A stay limits the cargo door of a delivery robot to 110 degrees and, with a sprung friction washer, keeps it wherever staff leave it. Seen from above with the hinge axis as datum and the outside toward +y, the shut door holds an 8 mm pin at (-137.5, -7.5) mm, which swings outward with it, while a fixed 8 mm pin stands at (-157.5, -39.5); the fixed pin's shoulder leaves 5 mm for the stay under the washer. The door shuts against a soft gasket, which alone must stop it there, and a careless shove of 100 N at the pull, 312 mm from the hinge, must not break the stay; it slides dry over an aluminium sheet, and 200 are needed a year.

The two pins are 37.7 mm apart with the door shut and 261.4 mm apart at 110 degrees. So the stay is a flat link with a round hole at one end and a long slot, whose far end is the stop. The near end of the slot lies 2 mm beyond the shut position, which leaves the closing to the gasket.

On the stop, the stay pulls 73 mm from the hinge axis. A 100 N shove therefore loads it with 100 × 312 / 73 = 430 N. Two strips of 6.85 × 5 mm beside the slot carry that at about 6 MPa, and almost 10 mm of material remains behind the slot's end.

Acetal slides dry and quietly on the sheet, the pins and the washer, where a metal link would scrape. The link is laser-cut from 5 mm plate, 22 mm wide, with 8.3 mm openings for the 8 mm pins.

The part in CadQuery (millimetres):

```python
"""Door stay.

Hinge and pins are placed from the middle of the robot, seen from above; the brief's places are these less HINGE.
The part itself is drawn from the centre of its round hole, with the slot along +x and its underside on z = 0.
The top frame is the aluminium sheet that it slides over.
"""

import math
import cadquery as cq

HINGE = (177.5, 199.5)
DOOR_SWING = 110
DOOR_SCREW_Y = 192
STAY_POST, STAY_GUIDE = (40, DOOR_SCREW_Y), (20, 160)  # the stay's pin on the door, and its pin on the top frame
STAY_W = 22
STAY_T = 5
STAY_SLOT = 8.3


def stay_line(swing):
    """From the stay's pin on the door to its pin on the top frame, with the door so far open."""
    x, y = STAY_POST[0] - HINGE[0], STAY_POST[1] - HINGE[1]
    c, s = math.cos(math.radians(-swing)), math.sin(math.radians(-swing))
    post = cq.Vector(x * c - y * s, x * s + y * c)
    return cq.Vector(*STAY_GUIDE) - cq.Vector(*HINGE) - post


def make_door_stay():
    """Slides over the top frame; the far end of its slot stops the open door."""
    shut, wide = stay_line(0).Length - 2, stay_line(DOOR_SWING).Length - (STAY_SLOT - 8) / 2
    return (
        cq.Workplane("XY")
        .pushPoints([((wide + 3) / 2, 0)])
        .slot2D(wide + 3 + STAY_W, STAY_W)
        .pushPoints([((shut + wide) / 2, 0)])
        .slot2D(wide - shut + STAY_SLOT, STAY_SLOT)
        .pushPoints([(0, 0)])
        .circle(STAY_SLOT / 2)
        .extrude(STAY_T)
    )


result = make_door_stay()
```
